An underwater gearmotor has a second shaft seal, an X-ring of 10.2 × 2.62 mm, and this part holds it. It sits in a cap with a 22 mm seat that opens to 26 mm at 3.8 mm behind the part's front face, the datum. A 19 × 1.5 mm O-ring must seal it in that seat. Against the front face lies a bronze backing ring, 21.5 mm across, whose bore opens to 12.25 mm there.

At 5.5 mm the front ball bearing begins; only the outer 1.75 mm of its 26 mm face may be touched. The 10 mm stainless shaft turns at 167 rpm, moves up to 0.1 mm sideways, and has a 13 mm collar from 4.5 to 5.5 mm. If the first seal fails, 40 bar of sea water pushes the part toward the bearing with 1.2 kN. An outward pull of 100 N comes back through the bearing. 300 are made a year.

Two seals on one short part need concentric faces, so outside, O-ring groove, gland and land are turned in one chucking. Bronze suits the land, which stands only 0.125 mm off a stainless shaft.

The gland is 14.8 mm across, 2.8 mm wide and open at the front, with a lead-in, so the X-ring goes in with a straight push at 8% squeeze. The O-ring groove lies round it, 1.2 mm deep from the seat, with 2.4 mm of bronze between the two.

A 25.9 mm flange meets the cap's shoulder and passes the outward pull to it. Its back is recessed to 22.5 mm, so only a rim touches the bearing's outer ring: 1.2 kN on about 105 mm² is 11 MPa. A deeper 15 mm recess clears the shaft's collar by 1 mm all round.

CAD program (build123d, mm):

```python
"""Seal carrier. Its face z = 0, the datum, bears on the backing ring, and z runs toward the bearing.

BACKING_AT, GLANDS_AT, SEAL_SEAT_END, RECESS_AT and BEARING_AT are depths behind the cap's outer face, 6 mm ahead of the datum.
"""

from build123d import *

EDGE = 0.3  # broken edges
SEAL_BORE_D = 46  # a larger bore elsewhere in the gearmotor; with ORING_GROOVE_D it only gives the groove's depth here
PLAY = 0.05
ORING_GROOVE_D, ORING_GROOVE_W = 43.6, 2
ORING_GROOVE_DEEP = (SEAL_BORE_D - ORING_GROOVE_D) / 2  # of every O-ring, from the face that it seals on
LAND_D = 10.25  # in backing ring and carrier, where the shaft moves 0.1 at most
GLAND_D, GLAND_W = 14.8, 2.8
GLAND_LAND = 1.2
GLAND_RAMP_L, GLAND_RAMP_H = 0.7, 0.35  # lead-in for the rings
BACKING_T = 2
BACKING_AT = GLAND_LAND + GLAND_W
GLANDS_AT = (GLAND_LAND, BACKING_AT + BACKING_T)
SEAL_SEAT_D, SEAL_PLAY = 22, 0.1  # the cap's anodising takes half of this play
SEAL_ORING_Z = 0.8
SEAL_SEAT_END = GLANDS_AT[1] + 3.8
RECESS_AT = GLANDS_AT[1] + GLAND_W + GLAND_LAND
RECESS_D = 15  # clears the collar
BEARING_D = 26
ABUT_D, ABUT_H = 22.5, 0.5  # the rims that bear on the outer rings alone
SLEEVE_D = BEARING_D - 2 * PLAY  # of the carrier's flange
BEARING_AT = 11.5


def half_section(*corners):
    """The sketch of a turned shape, from (diameter, z) corners."""
    with BuildSketch(Plane.XZ) as section:
        with BuildLine():
            Polyline([(d / 2, z) for d, z in corners], close=True)
        make_face()
    return section.sketch


def ring_section(bore, d, z0, z1):
    return half_section((bore, z0), (d, z0), (d, z1), (bore, z1))


def rims(builder, *places):
    """The round edges about the axis at each (diameter, z)."""
    rounds = builder.edges().filter_by(GeomType.CIRCLE)
    return [e for e in rounds for d, z in places if abs(2 * e.radius - d) < 1e-4 and (e.arc_center - Vector(0, 0, z)).length < 1e-4]


body = SEAL_SEAT_D - SEAL_PLAY
flange, recess, back = (z - GLANDS_AT[1] for z in (SEAL_SEAT_END, RECESS_AT, BEARING_AT))
with BuildPart() as carrier:
    revolve(half_section((0, 0), (body, 0), (body, flange), (SLEEVE_D, flange), (SLEEVE_D, back), (0, back)), Axis.Z)
    bore = half_section(
        (0, 0), (GLAND_D + 2 * GLAND_RAMP_H, 0), (GLAND_D, GLAND_RAMP_L), (GLAND_D, GLAND_W), (LAND_D, GLAND_W), (LAND_D, recess),
        (RECESS_D, recess), (RECESS_D, back - ABUT_H), (ABUT_D, back - ABUT_H), (ABUT_D, back), (0, back))
    revolve(bore, Axis.Z, mode=Mode.SUBTRACT)
    chamfer(rims(carrier, (body, 0), (SLEEVE_D, flange), (SLEEVE_D, back), (LAND_D, recess)), EDGE)
    revolve(ring_section(SEAL_SEAT_D - 2 * ORING_GROOVE_DEEP, SLEEVE_D, SEAL_ORING_Z, SEAL_ORING_Z + ORING_GROOVE_W), Axis.Z, mode=Mode.SUBTRACT)

result = carrier.part
```
